Each side of a robot's turning drum has an opening for reaching the cables inside. This part closes it. Datum: the opening's centre.

- Opening: 140 mm wide, 62 mm high, corners 12 mm, in a wall 15 mm thick.
- Seat: a machined pad, 184 × 100 mm, with four M5 threads 9 mm deep on 164 × 80 mm.
- Customers may lead two lines of up to 6 mm out of the drum, at the bottom edge, without removing the part.
- Weld spatter and grinding dust outside; no load except a knock or a hand.
- Two per robot, 800 a year. Either side must take the same part.

Spatter rules out a thin plastic lid, and there is no load to speak of. A flat 2 mm plate of DC01, laser-cut and painted, is enough and needs no tool of its own.

At 180 × 98 mm it stays inside the pad and covers the opening by 20 mm at the ends and 18 mm above and below. Four 5.5 mm holes match the threads. The outline is symmetrical, so one part serves both sides.

An arched hole, 22 mm wide and 14 mm high, lets the lines out. It begins 37 mm below the centre, while the opening ends at 31 mm, so its lowest 6 mm face the casting. The remaining 8 mm pass two 6 mm lines side by side, but nothing much thicker. The arch's lower corners are rounded to 2 mm.

CAD program (FreeCAD, mm):

```python
"""Turret hatch, lying flat with Y as its way up. The opening's centre, the brief's datum, is at X = 0, Y = HATCH_Z."""

import FreeCAD as App
import Part
from FreeCAD import Vector


def corners_of(length, width, centre=(0, 0)):
    """The four corners of a rectangle."""
    return [(centre[0] + i * length / 2, centre[1] + j * width / 2) for i, j in ((1, 1), (-1, 1), (-1, -1), (1, -1))]


CLEAR = {3: 3.4, 4: 4.5, 5: 5.5, 6: 6.6, 8: 9.0, 10: 11.0, 12: 13.5, 16: 18.0}
HATCH = (180, 98, 2)
HATCH_Z = 261
HATCH_SCREWS = corners_of(164, 80, (0, HATCH_Z))


def plate(length, width, thickness, radius, centre=(0, 0), holes=()):
    """A flat blank with round holes, given as (points, diameter)."""
    blank = Part.makeBox(length, width, thickness, Vector(centre[0] - length / 2, centre[1] - width / 2, 0))
    uprights = [e for e in blank.Edges if abs(e.CenterOfMass.z - thickness / 2) < 1e-3]
    blank = blank.makeFillet(radius, uprights)
    for points, d in holes:
        blank = blank.cut([Part.makeCylinder(d / 2, thickness + 2, Vector(x, y, -1)) for x, y in points])
    return blank


HATCH_OUTLET, HATCH_OUTLET_Z = (22, 14), HATCH_Z - 37  # an arch for a tool's own lines

(width, height), sill = HATCH_OUTLET, HATCH_OUTLET_Z
r, spring = width / 2, sill + height - width / 2
hatch = plate(*HATCH, 6, (0, HATCH_Z), [(HATCH_SCREWS, CLEAR[5])])

sides = Part.makePolygon([Vector(-r, spring, 0), Vector(-r, sill, 0), Vector(r, sill, 0), Vector(r, spring, 0)])
arch = Part.Arc(Vector(r, spring, 0), Vector(0, sill + height, 0), Vector(-r, spring, 0)).toShape()
outlet = Part.Face(Part.Wire(sides.Edges + [arch])).extrude(Vector(0, 0, HATCH[2]))
sill_corners = [
    e for e in outlet.Edges
    if abs(e.CenterOfMass.z - HATCH[2] / 2) < 1e-3 and abs(e.CenterOfMass.y - sill) < 1e-3
]
outlet = outlet.makeFillet(2, sill_corners)

result = hatch.cut(outlet)
Part.show(result)
```
